Inside a bath spout, this part joins a removable strainer to the water inlet and keeps two throttle rings in place. All positions are from the inlet nipple's tip.

Inward, the nipple has a Ø10.5 mm socket 10.2 mm deep, with a groove 0.4 mm deep that is full from 6.9 to 7.9 mm and has sloping sides. A ring lies on the socket's floor: Ø10.35 × 1.5 mm, with a 30° cone of Ø9.1 mm facing out. The second ring, the same size, goes in your outer end with its cone facing in.

Outward, the strainer has a base of Ø13.8 × 5 mm and then a Ø10.8 mm thimble. It must go in and out sideways, from above. The spout's bore is Ø17 mm, with a shoulder no nearer than 10.5 mm.

Water at 70 °C pushes outward with about 30 N, yet a plumber must be able to pull everything out by hand. Yearly need: 20,000.

Holding against water but releasing by hand calls for a snap that the water itself locks. Four arms, about 4 mm wide and 1 mm thick, carry barbs that stand 0.3 mm over the socket's bore. The arms are curved across, so their inner corners lie about 0.86 mm from the neutral axis. Entering strains them there by about 3 × 0.86 × 0.3 / 6.5² = 1.8%, which acetal bears. The barbs' backs slope at 45°, so a pull frees them. In use the inner ring's cone enters the flared end and keeps the arms from bending inward.

The 16.5 mm collar rests on the nipple's tip. A recess 1.7 mm deep takes the outer ring with 0.2 mm of play.

Two hooks hold the strainer's base by square faces, so thrust can't cam it out. Their lips stand 10.2 mm apart; the 10.8 mm thimble clicks past them into a round seat, and a curb stops it on the far side. The hooks end 9.5 mm from the tip, clear of the shoulder.

It is injection moulded. Two slides form the barbs and the room under the hooks, so nothing is forced off a core.

CAD program (CadQuery, mm):

```python
"""Sleeve. Four arms snap into the nipple, and pull out by hand over the barbs' 45 degree backs. 
 The strainer clicks in from +y, under two hooks and against a curb."""

from math import radians, tan
import cadquery as cq

PLAY = 0.2  # of mouldings in their seats, on the diameter
SOCKET_D, SOCKET_DEPTH = 10.5, 10.2
CATCH_DEPTH = 6.5
RING_T = 1.5
RING_NOSE_D = 9.1
RING_CONE = 30
BARB, LATCH_PLAY, ARM_W, ARM_ROOT = 0.3, 0.2, 4, 0.5
SLEEVE_T, SLEEVE_BORE, COLLAR_D = 2.7, 8.3, 16.5
HOOK_W, HOOK_T, HOOK_LEAD, CURB_H = 5, 1.6, 1.2, 2
SPIGOT_L = SOCKET_DEPTH - RING_T - LATCH_PLAY
BASE_D, BASE_T = 13.8, 5
HOOK_Z = SLEEVE_T + BASE_T + LATCH_PLAY
THIMBLE_D = 10.8
ON_BASE = (True, True, False)

spigot, barb, crest = (SOCKET_D - PLAY) / 2, SOCKET_D / 2 + BARB, -CATCH_DEPTH - LATCH_PLAY - BARB
bore, mouth, floor = SLEEVE_BORE / 2, RING_NOSE_D / 2 + 0.05, SLEEVE_T - RING_T - LATCH_PLAY
sink = (mouth - bore) / tan(radians(RING_CONE))
seat, lip, rim, top = (BASE_D + PLAY) / 2, (THIMBLE_D + PLAY) / 2, COLLAR_D / 2, HOOK_Z + HOOK_T
sleeve = (
    cq.Workplane("XZ")
    .polyline([
        (bore, sink - SPIGOT_L), (mouth, -SPIGOT_L), (spigot, -SPIGOT_L), (barb, crest - 0.2), (barb, crest),
        (spigot, crest + barb - spigot), (spigot, 0), (rim, 0), (rim, top - HOOK_LEAD), (rim - HOOK_LEAD, top),
        (lip, top), (lip, SLEEVE_T), (SOCKET_D / 2, SLEEVE_T), (SOCKET_D / 2, floor), (mouth, floor),
        (bore, floor - sink),
    ])
    .close()
    .revolve(360, (0, 0, 0), (0, 1, 0))
)

# Slits between the arms
slits = (
    cq.Workplane("XY", origin=(0, 0, -ARM_ROOT))
    .rarray(COLLAR_D + ARM_W, COLLAR_D + ARM_W, 2, 2)
    .rect(COLLAR_D, COLLAR_D)
    .extrude(-SPIGOT_L, taper=-1)
)
sleeve = sleeve.cut(slits)

# The two hooks, the room under them and the narrower way between their lips
on_collar = cq.Workplane("XY", origin=(0, 0, SLEEVE_T))
hook_sides = (
    on_collar
    .rarray(1, COLLAR_D + HOOK_W, 1, 2)
    .rect(COLLAR_D, COLLAR_D)
    .extrude(top, taper=-1)
)
sleeve = (
    sleeve.cut(hook_sides)
    .cut(on_collar.box(2 * seat, COLLAR_D, HOOK_Z - SLEEVE_T, centered=ON_BASE))
    .cut(on_collar.box(THIMBLE_D - 2 * BARB, COLLAR_D, top, centered=ON_BASE))
)
curb = (
    on_collar.circle(rim).circle(seat).extrude(CURB_H)
    .intersect(cq.Workplane("XY").box(HOOK_W, COLLAR_D, top, centered=ON_BASE).translate((0, -COLLAR_D / 2, 0)))
)
sleeve = sleeve.union(curb)

result = sleeve
```
